Two identical walls, 200 a year, close the front and rear of a drone's eight-sided hull against rain, each together with the two 45° corners beside it. From the hull's centre, the wall's outside lies at y = −230 and runs to x = ±160, and the corners end at x = ±230, y = −160, 2 mm short of the flat side walls, which begin at y = −158; floor and deck plates, each 3 mm thick, are 78 mm apart, and a foam seal lies on the deck right above the wall. A 50 mm arm tube leaves through the middle of each corner at mid height, held by a block that ends 270 mm from the centre along the diagonal, so the wall carries no arm load.

With no arm load to carry, the wall can be thin sheet: 2 mm 5052-H32, which folds without cracking at a 2 mm inside radius. One blank makes the wall and both corners, so there is no joint at the two bends.

The blank is laser-cut and folded twice by 45°. Three tabs, 20 mm wide, on the upper and lower edges locate it in the two plates, and the plates hold it without screws. The tabs are 2.8 mm high. They stay 0.2 mm below the deck's surface, so the foam seal lies flat over them.

Each corner has a 51.5 mm hole, cut in the flat blank. It leaves 0.75 mm round the tube, which takes up the folding tolerance and keeps the sheet from rubbing on the carbon.

Left open, the 0.75 mm ring round each tube would let the rain in, and so would the slit between each corner and its side wall, which narrows from 2 mm outside to 0.6 mm inside. The assembly drawing calls for a bead of neutral-cure silicone, 4 mm wide, over both. The rings are sealed from outside once the tubes are bonded. The slits are sealed from inside, over their full height, just before the deck goes on: outside, the foot of a mast on one side wall covers 28 mm of the slit beside it. Inside, the bead laps 1.7 mm onto the metal on either side of the slit.

CAD program (build123d, mm):

```python
"""End panel. Front or rear wall with both corner faces, drawn as the front one about the hull's middle."""

import math
from build123d import *

HULL = 230
FACE = 160
HULL_H = 78
PANEL_T = 2
PANEL_BEND = 2
TAB_XS = (-95, 0, 95)
TAB_W = 20
TAB_H = 2.8
ARM_D = 50
CUT = Mode.SUBTRACT


def cos(degrees):
    return math.cos(math.radians(degrees))


def tan(degrees):
    return math.tan(math.radians(degrees))


def outline(corners, plane=Plane.XY):
    """A sketch through corners (u, v) or (u, v, radius)."""
    with BuildSketch(plane) as sketch:
        Polygon(*[c[:2] for c in corners], align=None)
        for corner in corners:
            if len(corner) > 2:
                fillet(sketch.vertices().sort_by_distance((*corner[:2], 0))[0], corner[2])
    return sketch.sketch


def block(xs, ys, zs, r=0, along=Axis.Z, mode=Mode.ADD):
    """A box between two values on each axis, its edges along one axis rounded by r."""
    box = Solid.make_box(*(abs(b - a) for a, b in (xs, ys, zs)), Plane((min(xs), min(ys), min(zs))))
    add(box.fillet(r, box.edges().filter_by(along)) if r else box, mode=mode)


def rod(start, end, d, mode=Mode.ADD):
    way = Vector(end) - Vector(start)
    add(Solid.make_cylinder(d / 2, way.length, Plane(start, z_dir=way)), mode=mode)


def bore(start, end, d):
    rod(start, end, d, CUT)


def both(size):
    return -size / 2, size / 2


PANEL_HOLE_D = ARM_D + 1.5  # silicone closes the ring round the tube

inset, t = PANEL_T * tan(22.5), PANEL_T * cos(45)
outer, inner = PANEL_BEND + PANEL_T, PANEL_BEND
with BuildPart() as part:
    extrude(outline([(-HULL, -FACE), (-FACE, -HULL, outer), (FACE, -HULL, outer), (HULL, -FACE), (HULL - t, t - FACE),
                     (FACE - inset, PANEL_T - HULL, inner), (inset - FACE, PANEL_T - HULL, inner), (t - HULL, t - FACE)]), HULL_H / 2, both=True)
    for x in TAB_XS:
        block((x - TAB_W / 2, x + TAB_W / 2), (-HULL, PANEL_T - HULL), both(HULL_H + 2 * TAB_H))
    for x in both(2 * HULL):
        bore((0, 0, 0), (x, -HULL, 0), PANEL_HOLE_D)

result = part.part
```
